The front housing of a small rifle telescope carries the objective and closes the tube against water jets. Distances run forward from the front end of the tube's neck.

The neck has an M30 × 0.75 thread on its first 5.8 mm, then a 28.5 mm groove with a 1 mm O-ring, then a plain 30 mm outside; a clamp ring begins 13.5 mm behind its end. The objective is 31 mm across with a 6 mm edge and 28.5 mm clear; its rear land belongs 2.5 mm forward. An M33 × 0.75 ring, 5.5 mm long, will press on its front, and a 30.5 × 1 mm O-ring seals its rim. Recoil of 800 g throws the 17 g lens forward with about 135 N. The housing may be 40 mm across and reach 20 mm forward. Yearly need: 6,000.

Everything here is round and coaxial, so the bell is turned from 6061-T6 and anodised. It is 26.5 mm long and 36.8 mm across.

The lens sits in a 31.05 mm bore on a shoulder 2.5 mm thick, which is open to 28.5 mm and so holds 1.25 mm of glass all round. The bore ends 0.5 mm short of the lens's front, so the ring presses on glass and never on metal. A 32.5 mm groove leaves the rim's O-ring 0.75 mm, a 25 per cent squeeze.

At the rear the thread draws the shoulder against the end of the neck, which sets the lens's distance. Behind the thread a 30.1 mm bore covers the neck's O-ring with 20 per cent squeeze; its mouth opens to 30.6 mm to lead the ring in. At the front the rim stands 3.5 mm ahead of the threaded ring. Three scallops, 3.2 mm deep, are milled into the rim and stop just short of that ring.

CAD program (CadQuery, mm):

```python
"""Bell. Z runs back from its front face; the neck's front end, the brief's datum, lies at z = 17.5."""

import cadquery as cq

TUBE_D = 30
SEAL_W = 1.5
SEAL_DEPTH = 0.75
RELIEF = 0.2
SLIDE = 0.1
GLASS_PLAY = 0.05
BELL_D = 36.8
BELL_L = 26.5
HOOD = 3
SCALLOPS, SCALLOP_R, SCALLOP_DEPTH = [120 * i - 18 for i in range(3)], 19, 3.2
BELL_OUT = [(34.4, 0), (BELL_D, 3.5), (BELL_D, BELL_L - 3), (32, BELL_L)]
APERTURE = 28.5
MOUTH_D = 33
OBJECTIVE_D = 31
LENS_BORE, OBJECTIVE_SEAT, NECK_SEAT, NECK_THREAD = 9.5, 15, 17.5, 5.5
BELL_FRONT = [(MOUTH_D + RELIEF, 0), (MOUTH_D + RELIEF, HOOD - 0.1), (MOUTH_D, HOOD), (MOUTH_D, LENS_BORE),
              (OBJECTIVE_D + GLASS_PLAY, LENS_BORE), (OBJECTIVE_D + GLASS_PLAY, OBJECTIVE_SEAT), (APERTURE, OBJECTIVE_SEAT)]
BELL_REAR = [(APERTURE, NECK_SEAT), (TUBE_D, NECK_SEAT), (TUBE_D, NECK_SEAT + NECK_THREAD), (TUBE_D + SLIDE, NECK_SEAT + NECK_THREAD + 0.1),
             (TUBE_D + SLIDE, BELL_L - 0.6), (TUBE_D + 0.6, BELL_L)]
BELL_GROOVES = [(MOUTH_D + RELIEF, LENS_BORE - SEAL_W, SEAL_W), (OBJECTIVE_D + 2 * SEAL_DEPTH, LENS_BORE + 2, SEAL_W), (TUBE_D + RELIEF, NECK_SEAT, SEAL_W)]


def half_section(outside, inside):
    """The outline that revolves about Z into a turned piece."""
    return cq.Workplane("XZ").polyline([(d / 2, z) for d, z in outside + inside[::-1]]).close()


def inner_groove(d, z, w):
    return cq.Workplane("XY", origin=(0, 0, z)).circle(d / 2).extrude(w)


result = half_section(BELL_OUT, BELL_FRONT + BELL_REAR).revolve(360, (0, 0, 0), (0, 1, 0))
for groove in BELL_GROOVES:
    result = result.cut(inner_groove(*groove))

scallop = cq.Workplane("YZ", origin=(10, 0, SCALLOP_DEPTH - SCALLOP_R)).circle(SCALLOP_R).extrude(10)
for a in SCALLOPS:
    result = result.cut(scallop.rotate((0, 0, 0), (0, 0, 1), a))
```
